- Right forearm and hand of a toy robot about 130 mm tall.
- Elbow: two springy prongs stand on the upper arm. Datum: the face at their foot, 4.4 mm across. They spread to 3.92 mm (±0.04) just under their barbs. The barbs start 4.7 mm above the face, reach 4.2 mm across, and the prongs end at 5.9 mm.
- Above the face, the upper arm leaves a clear radius of 3.9 mm round the prongs. Below it, the upper arm leads away, 3.6 mm wide near the elbow and 7.6 mm wide from 3.7 mm on.
- It turns by 207° on the prongs, and friction must hold it anywhere. Folded, it stands at 65.5° to the upper arm; fully open, at 87.5° on the other side, with the hand toward the upper arm.
- Wrist: takes a slit plug that springs out to 3.5 mm, 4.2 mm long, with a 6.4 mm head.
- Snapped on by a child; 50,000 a year.

The elbow decides the shape. A ring 7.4 mm across turns inside the clear radius of 3.9 mm, 0.1 mm above the face. Its 3.8 mm bore is smaller than the spread prongs, so they rub in it and hold the arm. At 4.6 mm the bore opens to a 5 mm recess, where the barbs catch. The ring's wall rises round them, so they hardly stand out.

The rest of the arm lies partly below the face, level with the upper arm, and would hit it when folded. I start the body 3.5 mm from the axis and slope its heel away on one side. Only a bridge above the face ties it to the ring.

On the hand's side, a square corner of bridge and body would reach 4.7 mm from the axis, outside the clear radius, and hit the upper arm at about 196°, 11° short of the full turn. So I cut it back, outside the ring, to a line from the elbow's axis at 39° to the forearm. That leaves a gap of at least 0.1 mm at 207°, and a bridge 2.8 mm wide at the body and about 2.5 mm at the ring.

The wrist's hole is 3.4 mm, 12.4 mm from the elbow, so the 3.5 mm plug springs in. It runs through a boss 4.2 mm deep, as long as the plug. The hand turns down beside it.

It is moulded in ABS. Pockets leave walls of 1.1 to 1.2 mm over most of the body, so it doesn't sink there. The bridge, 2.2 mm thick, and the body round the wrist's hole, up to 2.4 mm, stay solid and can sink a little.

The model, in CadQuery:

```python
"""Forearm right."""

import cadquery as cq

RIB = 1.2
DRAFT = 1
PLAY = 0.1  # the unit of clearances
LEAD_IN = 0.3
ARM_T = 4.7
ARM_WALL = 1.1
KNUCKLE_H = 2.4
ELBOW_BORE = 3.8
ELBOW_RING_D = 7.4
ELBOW_TOP = 8.2
ELBOW_RECESS_D = 5
ELBOW_CATCH_Z = 7
FORE_L = 15.7
FORE_W = 6.4
FORE_FACE = 0.5
FORE_HEEL = ((3.5, 0), (7.2, FORE_W / 2))
FORE_CUT_ANGLE = 39  # from the forearm toward the hand's side; beyond it lies the upper arm when fully open
HAND_W = 4.2
HAND_REACH = 7.9
HAND_R = 2.8
WRIST_AT = 12.4
WRIST_BOSS_D = 5.8
WRIST_PIN_D = 3.4
FAR = 45  # more than the arm's size


def level(z):
    return cq.Workplane("XY", origin=(0, 0, z))


def forearm_pockets():
    half, depth = FORE_W / 2 - ARM_WALL, ARM_T - FORE_FACE - RIB
    (heel_x, _), (shin_x, _) = FORE_HEEL
    hollow = ((heel_x + ARM_WALL, -half), (WRIST_AT, -half), (WRIST_AT, half), (shin_x + ARM_WALL / 2, half), (heel_x + ARM_WALL, -ARM_WALL / 2))
    near, far, low = FORE_L - HAND_W + ARM_WALL, FORE_L - ARM_WALL, ARM_WALL - HAND_REACH
    radius = HAND_R - ARM_WALL
    palm = (
        level(FORE_FACE)
        .moveTo(near, -FORE_W / 2)
        .lineTo(near, low + radius)
        .tangentArcPoint((near + radius, low), relative=False)
        .lineTo(far, low)
        .lineTo(far, -FORE_W / 2)
        .close()
        .extrude(depth, taper=DRAFT)
    )
    boss = level(FORE_FACE).center(WRIST_AT, 0).circle(WRIST_BOSS_D / 2).extrude(ARM_T, taper=-DRAFT)
    return level(FORE_FACE).polyline(hollow).close().extrude(depth, taper=DRAFT).cut(boss).union(palm)


def forearm_bridge(z):
    """What ties the elbow's ring to the forearm."""
    end, edge = FORE_HEEL[0][0] + ARM_WALL / 2, PLAY - FORE_W / 2
    return level(z).polyline([(0, edge), (end, edge), (end, 0), (0, 0)]).close().extrude(ARM_T - z)


def make_forearm_right():
    """From the elbow's ring along +x to the wrist, with the hand toward -y. The face at the prongs' foot is at z = KNUCKLE_H (2.4)."""
    half, top, ring_z = FORE_W / 2, ARM_T, KNUCKLE_H + PLAY
    heel, shin = FORE_HEEL
    hand_x = FORE_L - HAND_W
    arm = (
        level(FORE_FACE)
        .moveTo(heel[0], -half)
        .lineTo(hand_x, -half)
        .lineTo(hand_x, HAND_R - HAND_REACH)
        .tangentArcPoint((hand_x + HAND_R, -HAND_REACH), relative=False)
        .lineTo(FORE_L, -HAND_REACH)
        .lineTo(FORE_L, half)
        .lineTo(*shin)
        .lineTo(*heel)
        .close()
        .extrude(top - FORE_FACE, taper=DRAFT)
        .cut(forearm_pockets())
        .union(forearm_bridge(ring_z))
    )

    # Bridge and body are cut back on the hand's side, before the ring is added whole
    upper_arm = (
        cq.Workplane("XY")
        .box(FAR, FAR, FAR)
        .translate((0, -FAR / 2, 0))
        .rotate((0, 0, 0), (1, 0, 0), -DRAFT)
        .rotate((0, 0, 0), (0, 0, 1), -FORE_CUT_ANGLE)
    )
    ring = level(ring_z).circle(ELBOW_RING_D / 2).extrude(ELBOW_TOP - ring_z, taper=DRAFT)
    recess = level(ELBOW_CATCH_Z).circle(ELBOW_RECESS_D / 2).extrude(ELBOW_TOP)
    arm = arm.cut(upper_arm).union(ring).cut(recess)

    # Both bores have their lead-in at the lower end
    elbow = cq.Workplane(cq.Plane((0, 0, ring_z), (1, 0, 0), (0, 0, -1)))
    wrist = cq.Workplane(cq.Plane((WRIST_AT, 0, FORE_FACE), (1, 0, 0), (0, 0, -1)))
    return (
        arm.copyWorkplane(elbow)
        .pushPoints([(0, 0)])
        .cskHole(ELBOW_BORE, ELBOW_BORE + 2 * LEAD_IN, 90)
        .copyWorkplane(wrist)
        .pushPoints([(0, 0)])
        .cskHole(WRIST_PIN_D, WRIST_PIN_D + 2 * LEAD_IN, 90)
    )


result = make_forearm_right()
```
